At a drone's tail, a satellite module in a holder 24.6 mm wide swings between two side walls; this is the right-hand wall, which also closes the bay out to the rotor guard. Measured from the axis of a 6 mm standoff and the lower main plate's top, with the upper plate 35 mm above: the holder's face is 7.7 mm inboard, its M2 pivot thread 19.5 mm aft and 20 mm up, and a second M2 thread for clamping sits 10.3 mm from the pivot, aft of it and 50 degrees below level when the module is tilted furthest aft. The guard's corner is 26.5 mm outboard and 15.6 mm aft. The module must tilt by hand through at least 40 degrees and stay set; with its holder it weighs 12 g, or 0.3 N at 2.4 g. 500 a year, for outdoor use.

Nothing here is heavily loaded, but the shape runs in three directions: a side wall, a post sleeve and a cross wall. Sintered PA12 makes them in one piece without supports or a mould.

A 10 mm square sleeve with a 6.4 mm bore drops over the standoff and fills the 35 mm between the plates, which hold it. The side wall is 3 mm thick, with a raised 1.5 mm panel where the module is clamped. A further rib, 8 mm wide, runs from the standoff to the pivot and stiffens the overhang.

The pivot has a 2.2 mm hole. Round it, at 10.3 mm radius, a 2.4 mm slot gives 44 degrees of tilt, and its ends are the stops. A 5.4 mm recess through the rib lets the pivot's washers lie on the panel. Outboard, a 2 mm wall closes the bay to just short of the guard.

The model, in build123d:

```python
"""Tail cheek right, placed as on the drone: +x is its right, +y its nose, and z = 0 the ground it stands on.
The standoff's axis meets the lower plate's top at (20, -144, 66)."""

from functools import cache
from math import atan2, degrees, hypot
from build123d import *

M2_CLEAR = 2.4
BELLY = 62
BOTTOM_T = 4
GAP = 35
FLOOR = BELLY + BOTTOM_T
CEILING = FLOOR + GAP
PRINTED_BORE = 6.4
TAIL_POST = (20, -144)
WING_T = 2
TAIL_IN, TAIL_T, TAIL_PANEL_T, TAIL_RIB_T, TAIL_RIB_W = 12.3, 3, 1.5, 1.5, 8
TAIL_OUT = TAIL_IN + TAIL_T + TAIL_PANEL_T
TAIL_PROFILE = [(-139, FLOOR), (-149, FLOOR), (-149, 77, 1), (-160, 77, 2), (-163, 70.5, 1), (-174, 73.5, 2), (-179, 79, 2), (-179, 88.5, 2), (-168.5, CEILING, 2), (-139, CEILING)]
TAIL_PANEL = [(-148, 77), (-162, 77), (-164, 72.5, 1), (-173, 75, 2), (-177, 80, 2), (-177, 87.5, 2), (-168, 97.5, 2), (-148, 97.5)]
TAIL_SLEEVE, TAIL_WING, TAIL_PAD = (10, 10), [(24, -147.5), (35.5, -148.5), (45.5, -158.5)], (10.5, 9, 1.5)
GPS_Y, GPS_Z, GPS_TILT, GPS_SWING, GPS_ARM = -163.5, 86, 50, 44, 10.3


def outline(points, radius=0):
    """A face through points (x, y) or (x, y, corner radius); radius rounds the corners that name none."""
    with BuildSketch() as sketch:
        Polygon(*[p[:2] for p in points], align=None)
        for x, y, *own in points:
            if r := (own[0] if own else radius):
                fillet(sketch.vertices().sort_by_distance((x, y))[0], r)
    return sketch.face()


def strip(points, width):
    """A band with round ends along a line of points."""
    with BuildSketch() as sketch:
        for a, b in zip(points, points[1:]):
            with Locations(Location(((a[0] + b[0]) / 2, (a[1] + b[1]) / 2), degrees(atan2(b[1] - a[1], b[0] - a[0])))):
                SlotCenterToCenter(hypot(b[0] - a[0], b[1] - a[1]), width)
    return sketch.face()


@cache
def make_tail_cheek_right():
    face = TAIL_IN + TAIL_T
    track = Edge.make_circle(GPS_ARM, Plane(origin=(GPS_Y, GPS_Z)), 180 + GPS_TILT - GPS_SWING, 180 + GPS_TILT)
    with BuildPart() as cheek:
        extrude(Plane.YZ.offset(TAIL_IN) * outline(TAIL_PROFILE), TAIL_T)
        extrude(Plane.YZ.offset(face) * outline(TAIL_PANEL), TAIL_PANEL_T)
        extrude(Plane.YZ.offset(TAIL_OUT) * strip([(TAIL_POST[1] - 4, GPS_Z), (GPS_Y, GPS_Z)], TAIL_RIB_W), TAIL_RIB_T)
        with BuildSketch(Plane.XY.offset(FLOOR)):
            with Locations(TAIL_POST):
                RectangleRounded(*TAIL_SLEEVE, 1.5)
            add(strip(TAIL_WING, WING_T))
        extrude(amount=GAP)
        with BuildSketch(Plane.XZ.offset(-TAIL_POST[1])):  # the rib runs on round the post
            with Locations((face + TAIL_PAD[0] / 2, GPS_Z)):
                RectangleRounded(*TAIL_PAD)
        extrude(amount=TAIL_SLEEVE[1] / 2 + TAIL_RIB_T)
        with Locations((*TAIL_POST, CEILING)):
            Hole(PRINTED_BORE / 2)
        with BuildSketch(Plane.YZ.offset(TAIL_IN)):
            SlotArc(track, M2_CLEAR)
            with Locations((GPS_Y, GPS_Z)):
                Circle(2.2 / 2)
        extrude(amount=TAIL_T + TAIL_PANEL_T, mode=Mode.SUBTRACT)
        with Locations(Location((TAIL_OUT + TAIL_RIB_T, GPS_Y, GPS_Z), (0, 90, 0))):
            Hole(5.4 / 2, TAIL_RIB_T)
    return cheek.part


result = make_tail_cheek_right()
```
